The wrist of a robot swings in a fork, and one cheek of that fork has a round opening through which six M12 screws are tightened. Afterwards this part closes it and holds the fork's 75 x 95 x 10 mm bearing, which begins 46 mm from the wrist's middle plane. The opening is 140 mm wide, then 150 mm H7 from a shoulder at 54 mm out to the cheek's face at 72 mm, where a cover lies on. A toothed belt runs from 62 mm outward toward a second pulley 112 mm away, and a tension roller with an M6 screw stands at 49, 24 mm from the axis. The bearing takes 1.5 kN at most. It must come out again for service; 300 a year.

To close the cheek and still come out, the plate is a pressed disc, not a bonded one. It is turned from 6061-T6, drawn 0.04 mm over the 150 mm seat and held to 150.04 to 150.08 mm. The H7 seat is 150.04 mm at most, so it sits without play and centres the bearing.

A 138 mm nose passes the narrower opening and brings the bearing seat in to 46 mm. A lip behind the seat stops the outer ring.

On the belt's side the plate is hollowed to 60 mm, which leaves the belt 2 mm of air. A rim 6 mm wide stays standing up to the cheek's face. The cover presses on it and keeps the plate home. Toward the second pulley the rim is milled away for the belt.

The floor is 14 mm thick and takes three blind M6 threads: one for the roller and two at 58 mm radius, by which a puller draws the plate.

CAD program (CadQuery, mm):

```python
"""Cheek plate. Closes the fork's right cheek after the carrier screws are in, and carries its bearing and the belt's tension roller; the belt cover keeps it home."""

import math
import cadquery as cq

LEAD_IN = 0.8
PRESS = 0.04  # interference between two made pieces
SEAT = 0.01  # taken twice off the bearing's outside diameter: its outer ring is pressed in, 0.02 tight
DRILL_POINT = 140
PITCH = {6: 1}
TAP_DRILL = {6: 5}
CHEEK_BEARING = (75, 95, 10)
TONGUE_Y = 45
CHEEK_Y = 50
BELT_FACE_Y = -72
ROLLER_AT = (46, 24)
ROLLER_THROW = 3
BELT_ROOM, BELT_FLOOR_Y, CHEEK_SHOULDER, CHEEK_RIM, PULLER_R = 150, -60, 4, 6, 58


def turned(profile):
    """The solid that a half section of (radius, z) points sweeps about z."""
    return cq.Workplane("XZ").polyline(profile).close().revolve(360, (0, 0, 0), (0, 1, 0))


def tapped_hole(d, depth):
    """The cutter for a tapped hole, with its mouth at z = 0."""
    drill_r, drill_depth = TAP_DRILL[d] / 2, depth + 2 * PITCH[d]
    point = drill_r / math.tan(math.radians(DRILL_POINT / 2))
    return turned([(0, -drill_depth - point), (drill_r, -drill_depth), (drill_r, -depth), (d / 2, -depth), (d / 2, 0), (0, 0)])


ROLLER_SCREW_AT = (ROLLER_AT[0] + ROLLER_THROW, ROLLER_AT[1])


def cheek_plate_profile():
    """z runs to the right from the wrist's middle."""
    d, width, inner, seat, r = CHEEK_BEARING[1] - 2 * SEAT, CHEEK_BEARING[2], TONGUE_Y + 1, CHEEK_Y + CHEEK_SHOULDER, BELT_ROOM / 2 - CHEEK_RIM
    rim = (BELT_ROOM + PRESS) / 2
    return [
        (d / 2 + LEAD_IN, inner),
        (r - LEAD_IN, inner),
        (r, inner + LEAD_IN),
        (r, seat),
        (rim, seat),
        (rim, -BELT_FACE_Y - LEAD_IN),
        (rim - LEAD_IN, -BELT_FACE_Y),
        (r, -BELT_FACE_Y),
        (r, -BELT_FLOOR_Y),
        (d / 2 - 3, -BELT_FLOOR_Y),
        (d / 2 - 3, inner + width),
        (d / 2, inner + width),
        (d / 2, inner + LEAD_IN),
    ]


belt_way = (
    cq.Workplane("XY", origin=(62, 0, -BELT_FLOOR_Y))
    .rect(50, 92)
    .extrude(BELT_FLOOR_Y - BELT_FACE_Y)
    .edges("|Z")
    .fillet(9)
)

plate = turned(cheek_plate_profile()).cut(belt_way)

# roller thread and puller threads
thread = tapped_hole(6, 9)
for x, y in [ROLLER_SCREW_AT, (0, -PULLER_R), (0, PULLER_R)]:
    plate = plate.cut(thread.translate((x, y, -BELT_FLOOR_Y)))

result = plate
```
